- Job: binds the stripped end of a stranded lead so that an electrician can push it straight into a terminal.
- Datum: the end of the lead's insulation, along its axis.
- Lead: 1.5 mm² of fine copper strands, 3 mm across the insulation, stripped by 8.4 mm.
- Terminals: screw or spring type to EN 60999-1, for 2.5 mm² and larger.
- A sleeve is later slid over the finished lead, so nothing may stand out beyond the 3 mm insulation.
- Load: 10 A steady and short surges of 10 kA. The strands must not pull out or splay under the clamp.
- Fitted by an automatic lead machine.
- Damp outdoor boxes, -20 to 50 °C.
- Five to a unit, 250,000 a year.

At 250,000 a year a progressive die pays, and strip parts on a reel feed straight into the lead machine. The material is 0.3 mm brass, which forms tightly and holds its shape under a clamp.

The crimp is 8 mm long and starts 0.4 mm from the insulation. Five pairs of claws, each 1.2 mm wide, curl through 200° into the strands. Slots of 0.5 mm separate them, so each pair closes on its own, and a 0.8 mm spine joins them. The slots are wider than the strip is thick, which keeps the punches sound.

Closed, the section is 2.2 x 1.6 mm. That is sized for both the oblong and the round entry of a 2.5 mm² terminal, stays inside the 3 mm insulation and gives the clamp a flat face. The round entry sets the width: it may be only 2.4 mm across, and a crimp of 2.7 x 1.6 mm, which suits the oblong one, would be 0.3 mm too wide for it. The thin strip, a floor of 0.6 mm and an inside radius of 0.5 mm keep the room for the strands within the smaller width.

The room inside is 0.6 x 1.0 + π x 0.5² = 1.39 mm², less the claw tips. The 1.5 mm² of copper is therefore squeezed by about 8%, which grips it.

The part in FreeCAD (millimetres):

```python
"""End crimp. Along z, its claws curled toward -y into the strands.

z = 0 is the crimp's near end, 0.4 mm beyond the end of the insulation; z points away from the insulation.
"""

import math

import FreeCAD as App
import Part
from FreeCAD import Vector

CLAWS, CLAW_W, CLAW_GAP, SPINE_W = 5, 1.2, 0.5, 0.8
CRIMP_T = 0.3
CRIMP_FLOOR = 0.6  # closes to 2.2 mm wide, for a round entry of 2.4 mm
CURL_R = 0.5
CURL = 200
CRIMP_L = CLAWS * CLAW_W + (CLAWS - 1) * CLAW_GAP
GAPS = [k * (CLAW_W + CLAW_GAP) - CLAW_GAP / 2 for k in range(1, CLAWS)]
WIRE_D = 3


def curl_point(radius, turn):
    """The point on the curl after turning that many degrees from the floor."""
    a = math.radians(90 - turn)
    return Vector(CRIMP_FLOOR / 2 + radius * math.cos(a), radius * math.sin(a), 0)


outer_r = CURL_R + CRIMP_T
inner = [curl_point(CURL_R, t) for t in (0, CURL / 2, CURL)]
outer = [curl_point(outer_r, t) for t in (CURL, CURL / 2, 0)]
inner_mid = Vector(0, CURL_R, 0)
outer_mid = Vector(0, outer_r, 0)

profile = Part.Wire([
    Part.LineSegment(inner_mid, inner[0]).toShape(),
    Part.Arc(*inner).toShape(),
    Part.LineSegment(inner[2], outer[0]).toShape(),
    Part.Arc(*outer).toShape(),
    Part.LineSegment(outer[2], outer_mid).toShape(),
    Part.LineSegment(outer_mid, inner_mid).toShape(),
])
half = Part.Face(profile).extrude(Vector(0, 0, CRIMP_L))
crimp = half.fuse(half.mirror(Vector(0, 0, 0), Vector(1, 0, 0))).removeSplitter()

for z in GAPS:  # all but the spine is cut away between the claws
    z0 = z - CLAW_GAP / 2
    gap = Part.makeCylinder(WIRE_D, CLAW_GAP, Vector(0, 0, z0))
    spine = Part.makeBox(SPINE_W, WIRE_D, CLAW_GAP, Vector(-SPINE_W / 2, 0, z0))
    crimp = crimp.cut(gap.cut(spine))

result = crimp.removeSplitter()
Part.show(result)
```
